Design the shaft that takes a belt's drive forward to the hollow reducer of a robot's forearm. Positions are along the forearm axis, from the elbow axis.

- Rear bearing 25 × 37 × 7 at −25 to −18. Its outer ring floats; its inner ring must be tight.
- Belt pulley behind it, bore 25 H7, hub from −40 to −25, with a 2 × 2 × 8 key. It goes on after the bearing.
- Reducer input: 42 mm outside diameter, end face at 194.5, six M3 threads 5 deep on a 35.5 mm circle. It locates the shaft.
- A still tube of 17 mm runs through the middle.
- A still guard, bore 38, surrounds it from −17 to 182. A bracket stands at −42.
- 1.3 N m at peak, up to 3,600 rpm, many reversals.
- Dry room; 150 a year.

Inertia matters more than strength. At 1.3 N m a 28 mm tube with a 20 mm bore sees under 1 MPa of shear, but the motor must reverse it constantly. In aluminium its long part weighs 0.18 kg and has about 2.6 × 10⁻⁵ kg m²; steel would nearly triple that. I choose 7075-T6 because only 1.3 mm of wall is left under the keyway.

The bore clears the still tube by 1.5 mm all round. At the rear, the pulley's seat is 24.98 mm, so the bearing slides over it before it meets its tight seat of 25.01 and the shoulder at −18. The keyway is 1.2 mm deep.

At the front, a 46 mm flange with a 2 mm deep recess centres on the reducer's 42 mm input. Its 6 mm thickness leaves an M3 × 10 screw 4 mm of thread. The tube is turned from hollow bar with a tailstock, then turned round for the recess.

The model, in CadQuery:

```python
"""Drive tube."""

import cadquery as cq

NOSE = 228
J4_PLATE_FACE = -16
J4_BELT = -35
J4_INPUT = NOSE - 33.5
TUBE_SHOULDER = J4_PLATE_FACE - 2  # the tube's rear bearing floats in a through bore
KEY, KEY_LENGTH, KEY_PROUD = 2, 8, 0.4  # DIN 6885; a key stands this share of its width out of the shaft
CLEARANCE = {3: 3.4, 4: 4.5, 5: 5.5, 6: 6.6, 8: 9, 10: 11, 12: 13.5}


def keyway(shaft, level):
    """The seat of a key on the +x side of a shaft along z."""
    return (
        cq.Workplane("YZ", origin=(shaft / 2 - KEY * (1 - KEY_PROUD), 0, level))
        .slot2D(KEY_LENGTH, KEY, 90)
        .extrude(KEY)
    )


TUBE_BACK = J4_BELT - 5
DRIVE_TUBE_OUTSIDE = [(12, TUBE_BACK), (12.49, TUBE_BACK + 0.5), (12.49, TUBE_SHOULDER - 7.5), (12.505, TUBE_SHOULDER - 7), (12.505, TUBE_SHOULDER), (14, TUBE_SHOULDER), (14, J4_INPUT - 6), (23, J4_INPUT - 6), (23, J4_INPUT + 2)]
DRIVE_TUBE_INSIDE = [(10.5, TUBE_BACK), (10, TUBE_BACK + 0.9), (10, J4_INPUT), (21, J4_INPUT), (21, J4_INPUT + 1.5), (21.5, J4_INPUT + 2)]
DRIVE_TUBE_KEYWAY = keyway(25, J4_BELT + 2)
DRIVE_TUBE_HOLES = (
    cq.Workplane("XY", origin=(0, 0, J4_INPUT))
    .polarArray(35.5 / 2, 0, 360, 6)
    .circle(CLEARANCE[3] / 2)
    .extrude(-6)
)

result = (
    cq.Workplane("XZ")
    .polyline(DRIVE_TUBE_OUTSIDE + DRIVE_TUBE_INSIDE[::-1])
    .close()
    .revolve(360, (0, 0), (0, 1))
    .cut(DRIVE_TUBE_KEYWAY)
    .cut(DRIVE_TUBE_HOLES)
)
```
